Racks of up to 1,000 kg rest on this rotating top of a transport robot.

- Twelve rubber pads lie on it, between radii 277 and 388. A rack on two beams may press on only four of them.
- Geared ring below, outer radius of its seat 235. On a 452 circle it has six M6 threads, 60 degrees apart from 0, and three 7 mm holes in each gap, 15 degrees apart, for M6 screws from below. Two 6 mm dowels stand 8 proud, at 37.5 and 217.5 degrees.
- Fixed race inside that ring: its twelve M8 screws, on a 376 circle, go in from above through the bore of this part. Their heads reach radius 194.5 and stand 4 above the underside.
- Turning torque: 700 Nm peak.
- An inner cover, 434 across and 6 thick, lies flush in the top; six M4 on a 408 circle.
- Fixed pinion guard: reaches radius 322, 6 below the underside.
- M6 switch target in the underside, radius 312.
- Lowered, it sinks into a 794 opening.
- Keep it light; 400 a year.

I rout it from 15 mm 6061 plate, 789 across, which leaves 2.5 all round in the opening. If four pads carry everything, each takes 2,450 N at about radius 332, 97 outside the ring's seat. Over a sector 123 wide that bends the plate to 52 MPa.

Twelve pockets in the underside, 10 deep between radii 322 and 385, take out about 3.3 kg. Ribs 20 wide remain between them, and the thinned rim works no harder than the section at the ring. They start where the pinion guard ends, so the gap over the guard stays at 6.

Six screws go in from above with sunk heads. Eighteen come up from below into blind threads, so the top stays closed. The dowels take the torque: 700 / 0.452 = 1.55 kN each. One fits a reamed hole and the other a radial slot, 8 × 6.05, since two round holes 452 apart would not match the ring. The top is powder coated.

The model, in CadQuery:

```python
"""Turntable."""

import math
import cadquery as cq

TABLE_D, TABLE_T, TABLE_EDGE, TABLE_BOLT_R = 789, 15, 1, 226
RUBBER_COUNT = 12
INNER_R = 217
INNER_SCREW_R = 204
INNER_T, TABLE_BORE_R, POCKET_R, POCKET_RIB, POCKET_DEPTH = 6, 196, (322, 385), 20, 10  # the pockets lie outside the pinion's guard
TABLE_SPOT = (11, 7)
TABLE_DOWEL = (6, 16)
TABLE_DOWEL_DEPTH = 9
TABLE_DOWEL_TURN = 37.5
TABLE_CLEAR = 7  # ISO 273 coarse for M6, in table and gear ring: the far bolts stand a whole bolt circle from the locating dowel
GEAR_BOLTS_BETWEEN = 3
GEAR_BOLT_TAP = 10.5
GEAR_BOLT_SPARE = 2
DOWEL_SLOT = (2, 0.05)
HOME_R, HOME_TURN, HOME_TAP = 312, 105, 9.5
PITCH = {3: 0.5, 4: 0.7, 5: 0.8, 6: 1, 8: 1.25, 10: 1.5}
LEAD_IN = 0.5


def polar(radius, turn):
    return radius * math.cos(math.radians(turn)), radius * math.sin(math.radians(turn))


def ring_of(radius, count, start=0, at=(0, 0)):
    return [(at[0] + x, at[1] + y) for x, y in (polar(radius, start + k * 360 / count) for k in range(count))]


HOME_AT = polar(HOME_R, HOME_TURN)
TABLE_BOLTS = ring_of(TABLE_BOLT_R, 6)
GEAR_BOLTS = [spot for k in range(1, GEAR_BOLTS_BETWEEN + 1) for spot in ring_of(TABLE_BOLT_R, 6, k * 60 / (GEAR_BOLTS_BETWEEN + 1))]
TABLE_DOWELS = ring_of(TABLE_BOLT_R, 2, TABLE_DOWEL_TURN)
INNER_SCREWS = ring_of(INNER_SCREW_R, 6)


def bore(d, depth, points, lead_in=0):
    """Holes that run up from the underside."""
    holes = cq.Workplane("XY").pushPoints(points).circle(d / 2).extrude(depth)
    if lead_in:
        holes = holes.union(cq.Workplane("XY").pushPoints(points).circle(d / 2 + lead_in).extrude(lead_in, taper=45))
    return holes


def blind_thread(d, depth, points, pitches=3):
    """The tap drill goes so many pitches deeper."""
    return bore(d, depth, points).union(bore(round(d - PITCH[d], 1), depth + pitches * PITCH[d], points))


def slot_outline(d, point, turn):
    """The slot for a dowel, along the turned x."""
    return cq.Workplane("XY").pushPoints([point]).slot2D(d + DOWEL_SLOT[0], d + DOWEL_SLOT[1], turn)


def sector(inner, outer, arc, gap=0):
    """A sector of a ring, about +x, less half of a parallel gap on each side."""
    inner_turn, outer_turn = (arc / 2 - math.degrees(math.asin(gap / 2 / r)) for r in (inner, outer))
    return (
        cq.Workplane("XY")
        .moveTo(*polar(inner, -inner_turn))
        .lineTo(*polar(outer, -outer_turn))
        .threePointArc((outer, 0), polar(outer, outer_turn))
        .lineTo(*polar(inner, inner_turn))
        .threePointArc((inner, 0), polar(inner, -inner_turn))
        .close()
    )


r = TABLE_D / 2
table = (
    cq.Workplane("XZ")
    .polyline([
        (TABLE_BORE_R, 0),
        (r, 0),
        (r, TABLE_T - TABLE_EDGE),
        (r - TABLE_EDGE, TABLE_T),
        (INNER_R + 0.5, TABLE_T),
        (INNER_R + 0.5, TABLE_T - INNER_T),
        (TABLE_BORE_R, TABLE_T - INNER_T),
    ])
    .close()
    .revolve(360, (0, 0, 0), (0, 1, 0))
)

table_pocket = sector(*POCKET_R, 360 / RUBBER_COUNT, POCKET_RIB).extrude(POCKET_DEPTH).edges("|Z").fillet(10)
for k in range(RUBBER_COUNT):
    table = table.cut(table_pocket.rotate((0, 0, 0), (0, 0, 1), k * 360 / RUBBER_COUNT))

table = (
    table.copyWorkplane(cq.Workplane("XY", origin=(0, 0, TABLE_T)))
    .pushPoints(TABLE_BOLTS)
    .cboreHole(TABLE_CLEAR, *TABLE_SPOT)
    .pushPoints(INNER_SCREWS)
    .hole(4)
)

table = (
    table.cut(bore(TABLE_DOWEL[0], TABLE_DOWEL_DEPTH, TABLE_DOWELS[:1], LEAD_IN))
    .cut(slot_outline(TABLE_DOWEL[0], TABLE_DOWELS[1], TABLE_DOWEL_TURN).extrude(TABLE_DOWEL_DEPTH))
    .cut(slot_outline(TABLE_DOWEL[0] + 2 * LEAD_IN, TABLE_DOWELS[1], TABLE_DOWEL_TURN).extrude(LEAD_IN, taper=45))
    .cut(blind_thread(6, GEAR_BOLT_TAP, GEAR_BOLTS, GEAR_BOLT_SPARE))
    .cut(blind_thread(6, HOME_TAP, [HOME_AT]))
)

result = table
```
